It holds a robot joint's motor and leads its heat to the housing. z = 0 is its front face, against a 110 mm plate whose 85 mm spigot it centres; 1,800 a year.

- Stator, glued in from the front: 84.94 mm core, z = 5 to 27; 81 mm windings to z = 31. Leads and plug leave rearward at 25°, through a 15 mm opening.
- Rear bearing: 42 x 7, from z = 32, with a 1.2 mm spring behind it.
- Brake on the rear face, z = 37: 47 mm bore, three M3 on a 65 mm circle (0°, 120°, 240°).
- Housing ledge: 92.04 mm bore, z = 4 to 11. On a 102 mm circle twelve M4 pass through to the gear (15° + n × 30°). M3 screws engage at 0°, 120° and 240°, M3 studs at 60°, 180° and 300°, a 4 mm pin at 90°.
- A cooling block bolts to the rear face with M3 at x = ±6, y = 40.5.
- The clamped joint carries 290 Nm.

Nearly every face here is round and shares one axis, so the shell is turned from 6061 bar, which also conducts heat well. It is then drilled, tapped and notched.

It is a cup, open to the front. The stator slides in until its core meets a 1.5 mm step at z = 27, which leaves the windings free. The wall round the core is 3.5 mm at the ledge, where heat crosses into the housing, and 3.2 mm behind it.

A flange 110 mm across and 4 mm thick is clamped between ledge and gear. Twelve M4 at about 4 kN hold 12 × 4,000 × 0.13 × 0.051 = 318 Nm by friction, above the 290 Nm.

The 5 mm floor carries the brake's threads. A central hub has the bearing's seat inside, 8.2 mm deep for bearing and spring, and centres the brake outside. The notch for the leads is open at the rim, so the plug goes through ahead of the stator.

The part in OpenSCAD (millimetres):

```openscad
// Large motor shell. Its front face, z = 0 in the brief, lies at z = 52 here; +z is rearward in both.

$fn = 96;

spline_z = 15;
gear_r = 55;
gear_bolt_r = 51;
spline = 9;
race_width = 21;
hat = 3;
ledge = 7;
module_pin = 4;
stator_r = 42.5;
stator = 30;
end_turns = 4;
shell_r = 46;
rear_wall = 5;
bearing_r = 21;
brake_bolt_r = 32.5;

FIT = 0.02;
LEAD_IN = 0.5;
DOWEL_GRIP = 0.02;  // on its diameter
PLATE = 3;
SHELL_FLANGE = 4;
BEARING = 7;
SPRING = 1.2;
HOUSING_CLEARANCE = 4.5;  // M4
TAPPED_HOLE = 3;
LEAD_ANGLE = 25;
LEAD_NOTCH = [15, 7, 3.5];  // the notch's width, depth and corners
MODULE_DOWEL_ANGLE = 90;
BLOCK_SCREW = 3;
BLOCK_PITCH = 0.5;
BLOCK_SCREW_AT = [[-6, 40.5], [6, 40.5]];
BLOCK_THREAD = [6.5, 8];  // depths of the thread and of its core hole
MODULE_ANGLES = [0:120:359];
HOUSING_ANGLES = [15:30:359];
POST_ANGLES = [60:120:359];
BRAKE_ANGLES = [0:120:359];

// the stack, from the output to the cap
race_z = spline_z + spline;
hat_z = race_z + 1 + race_width;
plate_z = hat_z + hat;
shell_z = plate_z + PLATE;
ledge_z = shell_z + SHELL_FLANGE;
ledge_top = ledge_z + ledge;
stator_z = shell_z + 1;
core_top = stator_z + stator - end_turns;
rear_z = stator_z + stator + 1;
brake_z = rear_z + rear_wall;
hub_top = rear_z + BEARING + SPRING + 1.5;
step_r = stator_r - 1.5;

// Places on a hole circle.
module circle_of(r, angles, z = 0)
    for (a = angles) rotate([0, 0, a]) translate([r, 0, z]) children();

// What a drill takes out below a place, with 1 to spare above it.
module pin(d, depth)
    translate([0, 0, -depth]) cylinder(d = d, h = depth + 1);

// A tapped hole with its core hole and the drill's point below it.
module blind_thread(d, pitch, depth, drilled) {
    core = (d - pitch) / 2;
    rotate_extrude()
        polygon([
            [0, 1], [0, -drilled - 0.6 * core], [core, -drilled],
            [core, -depth], [d / 2, -depth], [d / 2, 1]
        ]);
}

// A flanged cup for the stator; its floor has the rear bearing's seat, in a hub that pilots the brake.
module motor_shell_section() {
    body_r = shell_r - 0.3;
    hub_r = bearing_r + 2.5 - FIT;
    lip_r = bearing_r - 3.5;
    lip_z = hub_top - 1.5;
    edge = 0.3;
    body_edge = 1;
    seat_edge = 0.4;
    polygon([
        [stator_r, shell_z + LEAD_IN], [stator_r + LEAD_IN, shell_z],
        [gear_r - edge, shell_z], [gear_r, shell_z + edge],
        [gear_r, ledge_z - edge], [gear_r - edge, ledge_z],
        [shell_r, ledge_z], [shell_r, ledge_top + 1], [body_r, ledge_top + 2],
        [body_r, brake_z - body_edge], [body_r - body_edge, brake_z],
        [hub_r, brake_z], [hub_r, hub_top - edge], [hub_r - edge, hub_top],
        [lip_r, hub_top], [lip_r, lip_z], [bearing_r, lip_z],
        [bearing_r, rear_z + seat_edge], [bearing_r + seat_edge, rear_z],
        [step_r, rear_z], [step_r, core_top], [stator_r, core_top]
    ]);
}

module lead_notch() {
    width = LEAD_NOTCH[0];
    depth = LEAD_NOTCH[1];
    corner = LEAD_NOTCH[2];
    rotate([0, 0, LEAD_ANGLE])
        translate([step_r - depth, -width / 2, rear_z - LEAD_IN])
            linear_extrude(rear_wall + 1)
                offset(r = corner) offset(delta = -corner)
                    square([shell_r, width]);
}

difference() {
    rotate_extrude($fn = 240) motor_shell_section();

    lead_notch();

    circle_of(gear_bolt_r, HOUSING_ANGLES, ledge_z) pin(HOUSING_CLEARANCE, SHELL_FLANGE + 1);
    circle_of(gear_bolt_r, MODULE_ANGLES, ledge_z) pin(TAPPED_HOLE, SHELL_FLANGE + 1);
    circle_of(gear_bolt_r, POST_ANGLES, ledge_z) pin(TAPPED_HOLE, SHELL_FLANGE + 1);
    circle_of(gear_bolt_r, [MODULE_DOWEL_ANGLE], ledge_z) pin(module_pin - DOWEL_GRIP, SHELL_FLANGE + 1);
    circle_of(brake_bolt_r, BRAKE_ANGLES, brake_z) pin(TAPPED_HOLE, rear_wall + 1);

    for (p = BLOCK_SCREW_AT)
        translate([p[0], p[1], brake_z])
            blind_thread(BLOCK_SCREW, BLOCK_PITCH, BLOCK_THREAD[0], BLOCK_THREAD[1]);
}
```
